The bright trim on a small camera's face is needed: it frames the lens and has to look like metal. Origin: centre of a barrel 31 mm in diameter lying along x; z up, lens towards −y.

- **Housing:** the front half ends at y = 0. It will be recessed to your outline, down to 14.9 mm radius and no deeper, and drilled for any locating features up to 1.6 mm long. The trim is glued to it.
- **Lens:** 12 mm in diameter, on the axis. It turns to focus. A 17 mm ring on it has its back 16.9 mm in front of the origin and moves 0.25 mm either way.
- **Lamp:** 3 mm in diameter, at x = 12.5, z = −7.3.
- **Keep open:** a microphone hole at x = 18.5, z = 7.

It carries no load beyond fingers and the odd knock. 3,000 pieces a year, indoor use.

A metal look on a thin curved part points to ABS, which moulds well and takes chrome plating.

The trim follows the barrel as a skin from 14.9 to 16 mm radius, 1.1 mm thick, so it stands 0.5 mm proud of the housing. From the front its outline, before draft, is a disc of 14.5 mm radius, cut flat at z = −12. A 19 mm band carries it over the top to the seam. A lobe of 3.8 mm radius surrounds the lamp and ends, once drafted, at x = 16.1, short of the microphone.

Round the lens a flat pad stands 16.3 mm forward. A solid one would be up to 4.3 mm deep above and below the lens beside a skin of 1.1 mm, and would sink and show in the chrome. So the pad is hollowed from behind to walls of 1.1 mm: behind a 1.1 mm front lip the lens hole widens to 15.9 mm, and further towards the back. The focus ring's back is at 16.9 mm, so the gap is 0.6 mm and never closes below 0.35 mm. The lens hole is 13 mm and the lamp hole 3.3 mm at the face.

Two 1.6 mm pegs locate it, one 2 mm higher than the other. No face is undercut along the lens axis, but a rim, holes and pegs without draft would drag in the mould. They have 1°, taken off the part so that it still enters its recess. The rim narrows towards the front, which widens the gap beside the disc by up to 0.3 mm; the holes widen towards the back, and the pegs thin towards their tips.

CAD program (build123d, mm):

```python
"""Bezel."""

from build123d import *

CAM_L = 57
BEZEL_R, BEZEL_IN, BEZEL_OUT, BEZEL_BAND, BEZEL_BOTTOM, BEZEL_END = 14.5, 14.9, 16, 19, -12, 0.1
BEZEL_PEGS = [(-11, 0), (11, 2)]
LED_AT = (12.5, -7.3)
LED_D = 3
LOBE_R = 3.8
LENS_D = 12
RING_D = 17
RING_BACK = 16.9
RING_GAP = 0.6  # the lens goes 0.25 either way
PAD_LIP = 1.1
DRAFT = 1
RIM_DRAFT = 0.3  # 1 degree from the seam to the front
CUT, COMMON = Mode.SUBTRACT, Mode.INTERSECT
ALONG_X, ALONG_Y = Plane.YZ, Plane(x_dir=(1, 0, 0), z_dir=(0, -1, 0), origin=(0, 0, 0))


def rods(d, start, end, places=((0, 0),), plane=Plane.XY, taper=0, mode=Mode.ADD):
    """Round bosses or holes from one level of a plane to another."""
    with BuildSketch(plane.offset(start)) as circles:
        with Locations(*places):
            Circle(d / 2)
    extrude(circles.sketch, end - start, taper=taper, mode=mode)


def outline(points):
    """A closed outline; a third number rounds that corner."""
    with BuildSketch(mode=Mode.PRIVATE) as shape:
        corners = [p[:2] for p in points]
        clockwise = sum(a[0] * b[1] - b[0] * a[1] for a, b in zip(corners, corners[1:] + corners[:1])) < 0
        Polygon(*(corners[::-1] if clockwise else corners), align=None)
        for x, y, radius in (p for p in points if len(p) == 3):
            fillet(shape.vertices().sort_by_distance((x, y, 0))[0], radius)
    return shape.sketch


def bezel_outline(grow=0.0):
    """The bezel from the front, as (x, z)."""
    with BuildSketch(mode=Mode.PRIVATE) as shape:
        Circle(BEZEL_R + grow)
        Rectangle(BEZEL_BAND + 2 * grow, BEZEL_OUT + 2, align=(Align.CENTER, Align.MIN))
        with Locations(LED_AT):
            Circle(LOBE_R + grow)
        for corner, blend in (((-BEZEL_BAND / 2, 11), 4), ((BEZEL_BAND / 2, 11), 4), ((BEZEL_R, LED_AT[1] + LOBE_R), 2), ((LED_AT[0] - LOBE_R / 2, LED_AT[1] - LOBE_R), 2)):
            fillet(shape.vertices().sort_by_distance((*corner, 0))[0], blend - grow)
        with Locations((0, BEZEL_BOTTOM - grow)):
            Rectangle(4 * BEZEL_R, BEZEL_R, align=(Align.CENTER, Align.MAX), mode=CUT)
    return shape.sketch


with BuildPart() as bezel:
    rods(2 * BEZEL_OUT, -CAM_L / 2, CAM_L / 2, plane=ALONG_X)
    revolve(outline([(0, -8), (RING_D / 2 + 2.6, -8), (RING_D / 2 + 0.3, RING_GAP - RING_BACK), (0, RING_GAP - RING_BACK)]), Axis.Y)
    # the rim narrows towards the front
    loft([ALONG_Y.offset(BEZEL_END) * bezel_outline(), ALONG_Y.offset(RING_BACK) * bezel_outline(-RIM_DRAFT)], mode=COMMON)
    rods(2 * BEZEL_IN, -CAM_L / 2, CAM_L / 2, plane=ALONG_X, mode=CUT)
    # hollow behind the pad, which leaves walls like the skin's
    hollow_front = RING_GAP - RING_BACK + PAD_LIP
    revolve(outline([(0, -8), (RING_D / 2 + 1.45, -8), (RING_D / 2 - 0.55, hollow_front), (0, hollow_front)]), Axis.Y, mode=CUT)
    # holes widen towards the back, pegs thin towards their tips
    rods(LENS_D + 1, RING_BACK, 8, plane=ALONG_Y, taper=-DRAFT, mode=CUT)
    rods(LED_D + 0.2, RING_BACK, 8, [LED_AT], ALONG_Y, taper=-DRAFT, mode=CUT)
    rods(1.6, BEZEL_IN + 0.5, BEZEL_IN - 1.6, BEZEL_PEGS, ALONG_Y, taper=DRAFT)

result = bezel.part
```
